Behind each large joint of a robot arm sit its circuit boards. They need a removable cover that keeps out dust and paint mist.

Measure from the joint's centre, outward along the barrel; angles are from the side branch.
1. The housing is a 120 mm barrel. Its rim is a plane tilted 14°, crossing the axis at 46.5 mm and lying farther out on the branch side.
2. A foam gasket 3 mm thick lies on the rim and seals when squeezed to 2 mm.
3. The housing has four seats with M3 threads at radius 50.5 mm: at ±49° they lie 50.5 mm out, at ±129° they lie 35.5 mm out. Each has an 11 mm round recess. Screws are M3 socket caps with a sealing patch under the head, which is 5.5 mm across and 3 mm high; they are 30 and 45 mm long and must engage 7 mm.
4. The outer board, 86 mm across, ends at 61.2 mm. Keep 12 mm free beyond it.
5. Nothing may catch a sleeve or a cleaning cloth.

Make 150 a year.

PA12 printed from powder suits 150 covers a year with long pillars and a slanted rim, and it takes paint. The cap is a dome with a 2.5 mm wall and an 8 mm rounded crown. It ends 77 mm from the joint's centre, which leaves 13.3 mm beyond the board.

If the screws pulled on the rim alone, they would crush the foam and bend the dome. Four 9 mm pillars therefore stand on the housing's seats and carry the clamping force. They stop the rim 2 mm from the housing, which squeezes the gasket by about a third. Tighten the screws to 0.3 N m at most: that pulls with about 500 N and puts 34 N/mm² under each head. An M3's usual 1 N m would put 113 N/mm² there and crush the PA12, which yields near 45 N/mm².

The screw heads sit 73.5 mm out in 7.8 mm pockets. That depth also gives both screw lengths their 7 mm of thread. The 8 mm crown keeps the heads' outer edges 0.3 mm below the surface; a 13 mm crown would curve away sooner and leave them about 1.3 mm proud, where a cloth may catch. A bead 122 mm across stiffens the rim and stands 1 mm proud of the barrel. A square edge toward the gasket would catch a cloth too, so that edge is rounded by 1 mm, down to the barrel's surface.

The part in CadQuery (millimetres):

```python
"""Large cap. The origin is the joint's centre; outward along the barrel is -z, and the side branch looks along +x."""

import math
import cadquery as cq

r = 60
rim, slant, top, crown, cap_wall, bead = 46.5, 14, 77, 8, 2.5, 6
lug_r, pillar, head_z = 50.5, 9, 73.5
lugs = ((49, 30), (-49, 30), (129, 45), (-129, 45))  # angle from the branch, screw length
CAP_M = 3
CAP_GRIP = 7
GASKET_GAP = 2
CLEAR = {2.5: 2.9, 3: 3.4, 4: 4.5, 5: 5.5, 6: 6.6, 8: 9, 10: 11, 12: 13.5}


def polar(r, angle, z=0):
    return r * math.cos(math.radians(angle)), r * math.sin(math.radians(angle)), z


def rim_plane(lift=0):
    """The slanted parting of housing and cap; z looks into the cap."""
    way = (-math.sin(math.radians(slant)), 0, -math.cos(math.radians(slant)))
    plane = cq.Plane(origin=(0, 0, -rim), xDir=(0, 1, 0), normal=way)
    return cq.Workplane(plane).workplane(offset=lift)


def cap_side(lift):
    """All the room on the cap's side of the parting."""
    return rim_plane(lift).rect(4 * r, 4 * r).extrude(2 * top)


def dome(inset):
    return (
        cq.Workplane("XY", origin=(0, 0, inset - top))
        .circle(r - 0.3 - inset)
        .extrude(top)
        .faces("<Z")
        .edges()
        .fillet(crown - inset)
    )


lug_seats = [polar(lug_r, a, length - CAP_GRIP - head_z) for a, length in lugs]
heads = [(x, y) for x, y, _ in lug_seats]
head_plane = cq.Workplane("XY", origin=(0, 0, -head_z))

pillars = head_plane.pushPoints(heads).circle(pillar / 2 + 0.8).extrude(cap_wall, both=True)
for seat in lug_seats:
    pillars = pillars.union(cq.Workplane("XY", origin=seat).circle(pillar / 2).extrude(-top))
pillars = pillars.intersect(dome(1))

lid = (
    cq.Workplane("XY")
    .circle(r + 1)  # the bead along the rim
    .extrude(-top)
    .cut(cap_side(bead))
    .faces("<Z")
    .edges()
    .fillet(1.2)
    .union(dome(0))
    .cut(dome(cap_wall))
    .intersect(cap_side(GASKET_GAP))
)
# the bead's edge toward the gasket, so that no cloth catches
lid = (
    lid.faces(cq.selectors.DirectionMinMaxSelector(rim_plane().plane.zDir, directionMax=False))
    .wires(cq.selectors.LengthNthSelector(-1))
    .edges()
    .fillet(1)
)

lid = (
    lid.union(pillars)
    .cut(head_plane.pushPoints(heads).circle(pillar / 2 - 0.6).extrude(-20))
    .cut(head_plane.pushPoints(heads).circle(CLEAR[CAP_M] / 2).extrude(40))
)

result = lid
```
